Each arm of a picking robot hangs from the end of a crossbar. A short link joins the first joint's neck to a plate on the bar's end. Two a year.

Datum: the neck's shoulder, z toward the crossbar.

- Neck: a spigot 69.96 mm across and 11.5 mm long enters the link; the joint's outside is 76 mm. It has four radial M4 threads at z = 6, at 45°, 135°, 225° and 315°, and two 5 mm dowels standing out at z = 4, at 25° and 205°.
- Plate: a round recess 50.04 mm across, its floor at z = 53. It has four M6 threads on a 30 mm circle and a 4 mm dowel on the same circle, midway between two threads.
- A 4.5 mm cable comes from outside and enters the joint through the neck.
- Bending at the plate: 55 N m in work, 130 N m at peak torque.
- Twist at the plate: about 130 N m, when the next joint, whose axis can lie along the link, is at peak torque.
- Outdoors, dusty; light.

Both ends are round and on one axis, so the link is turned from 6061-T6 bar.

It starts as a 76 mm skirt over the spigot, with a 3 mm wall. From z = 17 to 28 it narrows to a 50 mm tube with a 4 mm wall. At peak torque the tube sees 130,000 / 6,160 = 21 MPa in bending, and about three times that, 63 MPa, at the edge of the cable's hole. Twist gives 130,000 / 12,320 = 11 MPa of shear, and about 42 MPa at the hole's edge. 6061-T6 yields at 276 MPa, so the tube could be thinner, but the foot needs the diameter.

The foot is 10 mm thick. Its screws go in from the open skirt: their 10 mm heads on the 30 mm circle reach 40 mm, inside the 42 mm bore. No flange is needed outside. Against the twist, four M6 screws at 9 kN hold 4 × 9,000 × 0.15 × 0.015 = 81 N m by friction. The plate's dowel takes the other 49 N m at peak: 3.3 kN, or 260 MPa in shear. A soft dowel is near its limit there, so it must be a hardened one.

The skirt has four 4.5 mm holes for the neck's screws. Two slots, open at the end and 5.02 mm wide, slide over the dowels, which take the twist instead of the screws.

A 5.5 mm hole in the side of the tube lets in the cable.

The part in build123d (millimetres):

```python
"""Shoulder link. Its skirt, at z = 0, takes the neck of the first housing; its foot is screwed to the mount from inside."""

import math
from dataclasses import dataclass
from build123d import *

LEAD = 0.4  # lead-in chamfer
CLEAR = {2: 2.2, 3: 3.4, 4: 4.5, 5: 5.5, 6: 6.6, 8: 9}  # clearance holes, ISO 273
CROSSBAR_L = 500


@dataclass
class Module:
    """One size of arm joint. z = 0 is the output face, and z runs in toward the motor."""
    name: str
    od: float
    seat: float  # gear unit, end shield and rear spigot
    gear_l: float
    gear_pcd: float
    gear_screws: int
    gear_screw_l: float
    spline_w: float
    cup_d: float
    flange: float
    link_pcd: float
    link_screw: int
    link_screws: int
    dowels: int  # in the spigot that the module stands on
    motor: tuple  # outside, stator bore, rotor bore
    stack: float
    winding: float
    ratio: int
    rated: float
    peak: float

    def __post_init__(self):
        self.z_spline = self.gear_l - self.spline_w
        self.z_wall = self.gear_l + CUP_ROOM
        self.z_stack = self.z_wall + 5 + self.winding
        self.z_shield = self.z_stack + self.stack + self.winding + 1
        self.z_board = self.z_shield + BOARD_Z
        self.length = self.z_shield + SHIELD_T + SKIRT_L
        self.room = self.seat - 10
        self.neck = self.od / 2 + SADDLE_R + 1
        self.shield_pcd = self.seat - 5


CUP_ROOM = 1
SHIELD_T = 3
SKIRT_L = 14
SADDLE_R = 5
KEY, KEY_Z, KEY_TURN, KEY_PLAY = (5, 8), 4, 25, 0.02  # radial dowels in a spigot, which enter the slots of a skirt
BOARD_Z = 13.5
WIRE_WAY = 12
SKIRT_SCREWS = (45, 135, 225, 315)
SKIRT_SCREW_Z = 6
LARGE = Module("Large", od=76, seat=70, gear_l=48, gear_pcd=62, gear_screws=8, gear_screw_l=50, spline_w=7.5, cup_d=50.8, flange=45, link_pcd=38, link_screw=4, link_screws=6,
               dowels=2, motor=(60, 43, 33), stack=10, winding=4.5, ratio=160, rated=52, peak=120)
RECESS = 1
SHOULDER_X = 358
MOUNT_T = 12
STALK_D, STALK_WALL, STALK_CONE, STALK_FOOT, STALK_PCD = 50, 4, (17, 28), 10, 30  # the slim link from the crossbar to the shoulder
STALK_L = SHOULDER_X - LARGE.neck - CROSSBAR_L / 2 - MOUNT_T + RECESS
FEED_D, FEED_Z = 4.5, 33
DOWN = (Align.CENTER, Align.CENTER, Align.MAX)
Z = Vector(0, 0, 1)
ORIGIN = Location()


def half_section(*corners):
    """Half of a turned piece through (diameter, z) corners; a third number chamfers that corner."""
    spots, points = [Vector(c[0] / 2, c[1]) for c in corners], []
    for k, corner in enumerate(corners):
        neighbours = (spots[k - 1], spots[(k + 1) % len(spots)])
        points += [spots[k] + (n - spots[k]).normalized() * corner[2] for n in neighbours] if len(corner) > 2 else [spots[k]]
    return outline(Plane.XZ, *[(p.X, p.Y) for p in points])


def outline(plane, *corners):
    """A closed outline on a plane; a third number rounds that corner."""
    with BuildSketch() as sketch:
        with BuildLine():
            Polyline(*[c[:2] for c in corners], close=True)
        make_face()
        for c in corners:
            if len(c) > 2:
                fillet(sketch.vertices().sort_by_distance((c[0], c[1], 0))[0], c[2])
    face = sketch.face()
    return plane * (face if face.normal_at().Z > 0 else -face)


def circle_of(pcd, count=6, start=0):
    return [(pcd / 2 * math.cos(a), pcd / 2 * math.sin(a)) for a in (math.radians(start + 360 * k / count) for k in range(count))]


def facing(at, way):
    """A place at a point, with its z along way."""
    return Plane(Vector(at), z_dir=way).location


def drill(mouths, along, d, depth, point=False):
    """Holes from these mouths; with `point`, a blind one ends in the drill's point."""
    tool = Solid.revolve(half_section((0, 0), (d, 0), (d, depth), (0, depth + 0.3 * d * point)), 360, Axis.Z)
    add([facing(mouth, along) * tool for mouth in mouths], mode=Mode.SUBTRACT)


def at_z(spots, z):
    return [(x, y, z) for x, y in spots]


def radial(d, z, angles):
    """Places round a barrel, each with its z pointing outward."""
    return [Rot(0, 0, a) * Pos(d / 2, 0, z) * Rot(0, 90, 0) for a in angles]


def drill_radial(places, d, depth):
    with Locations(*places):
        Cylinder(d / 2, depth, align=DOWN, mode=Mode.SUBTRACT)


def keys(m, d):
    return radial(d, KEY_Z, [KEY_TURN + 360 * k / m.dowels for k in range(m.dowels)])


def skirt_holes(m, seat):
    """Screw holes and dowel slots in a skirt that stands on `seat`."""
    width = KEY[0] + KEY_PLAY
    drill_radial([seat * p for p in radial(m.od, SKIRT_SCREW_Z, SKIRT_SCREWS)], CLEAR[4], 4)
    with Locations(*[seat * p for p in keys(m, m.od)]):
        Box(2 * KEY_Z, width, 4, align=DOWN, mode=Mode.SUBTRACT)


STALK_SCREWS, STALK_DOWEL = circle_of(STALK_PCD, 4), circle_of(STALK_PCD, 1, 45)

m, (wide, slim), bore, floor = LARGE, STALK_CONE, STALK_D - 2 * STALK_WALL, STALK_L - STALK_FOOT
with BuildPart() as link:
    revolve(half_section((m.seat, 0, LEAD), (m.od, 0, LEAD), (m.od, wide), (STALK_D, slim), (STALK_D, STALK_L, LEAD), (WIRE_WAY, STALK_L), (WIRE_WAY, floor), (bore, floor),
                         (bore, slim - 2), (m.seat, SKIRT_L)), Axis.Z)
    skirt_holes(m, ORIGIN)
    drill(at_z(STALK_SCREWS, floor), Z, CLEAR[6], STALK_FOOT)
    drill(at_z(STALK_DOWEL, floor), Z, 4, STALK_FOOT)
    drill_radial(radial(STALK_D, FEED_Z, [0]), FEED_D + 1, STALK_WALL + 1)  # the arm's feed; its shrink sleeve and the tie that takes its pull are left off

result = link.part
```
